A toy figure's shoulders and hips must click and hold their pose. One spring part, the same in all four joints, does this by pressing on a notched wheel.

- Wheel radius, from the joint's axis: 7.5 mm at the shoulder, 9.8 mm at the hip.
- Notches: V-shaped, 0.45 mm deep, flanks 55 degrees to the tangent, every 20 degrees. The narrower notched face is 5 mm wide.
- The part rests on two supports 21.8 mm apart. Their faces lie 9.2 mm from the axis at the shoulder and 11.5 mm at the hip.
- The pocket is 24.2 × 6.6 mm and open toward the wheel. Bearing play can move the wheel 0.05 mm away.
- Holding torque: at least 0.04 N m, yet a child must be able to turn the joint, so at most 0.25 N m.
- Indoor use, 240,000 a year.

The joint needs a small spring that slides on plastic with little wear, so this is a moulded acetal beam with the nose in one piece with it. It fills the pocket at 24 × 6.4 mm.

At 1.2 mm thick over the 21.8 mm span its stiffness is about 11.5 N/mm. The 1.2 mm nose reaches 0.25 mm past the bottom of the notch, so the leaf stays bent when seated and the limb does not rattle. On the wheel's rim it bends 0.65 mm and presses with 7.5 N. That gives 7.5 × tan 55° × 7.5 mm = 0.08 N m at the shoulder and 0.10 N m at the hip, before friction. The strain there is 6 × 1.2 × 0.65 / 21.8² = 1 %, which acetal stands repeatedly.

The nose's flanks match the notch, and its 4.6 mm width stays on the narrower wheel. The leaf is symmetrical end to end, so either end may go first.

CAD program (build123d, mm):

```python
"""Click leaf. Z = 0 is the face that carries the nose, which points down to the wheel. The joint's axis runs along X, 8 mm below that face at the shoulder and 10.3 mm at the hip."""

import math
from build123d import *

LEAF = (24, 6.4, 1.2, 21.8)  # length, width, thickness, span
LEAF_NOSE = 1.2
LEAF_NOSE_W = 4.6
CLICK_FLANK = 55


def tan(degrees):
    return math.tan(math.radians(degrees))


def turns(points):
    """Each corner (x, y, radius) of an outline, with the ways to its neighbours."""
    spots = [Vector(*p[:2]) for p in points]
    for k, p in enumerate(points):
        yield spots[k], (spots[k - 1] - spots[k]).normalized(), (spots[(k + 1) % len(spots)] - spots[k]).normalized(), p[2] if len(p) > 2 else 0


def outline(points, z=0):
    """A closed wire through corners (x, y) or (x, y, radius)."""
    ends, edges = [], []
    for spot, back, on, r in turns(points):
        spot, half = spot + Vector(0, 0, z), math.radians(back.get_angle(on)) / 2
        a, b = (spot + way * (r / math.tan(half)) for way in (back, on))
        ends.append((a, b, r and Edge.make_three_point_arc(a, spot + (back + on).normalized() * (r / math.sin(half) - r), b)))
    for (_, b, arc), (a, _, _) in zip(ends, (*ends[1:], ends[0])):
        edges += [arc, Edge.make_line(b, a)] if arc else [Edge.make_line(b, a)]
    return Wire(edges)


leaf = LEAF
width = LEAF_NOSE_W
height = LEAF_NOSE
radius = 0.15
half_angle = 90 - CLICK_FLANK

apex = height + radius / math.sin(math.radians(half_angle)) - radius
with BuildPart() as part:
    with BuildSketch():
        RectangleRounded(leaf[1], leaf[0], 0.5)
    extrude(amount=leaf[2])
    with BuildSketch(Plane.YZ):
        add(Face(outline(((-apex * tan(half_angle), 0), (0, -apex, radius), (apex * tan(half_angle), 0)))))
    extrude(amount=width / 2, both=True)

result = part.part
```
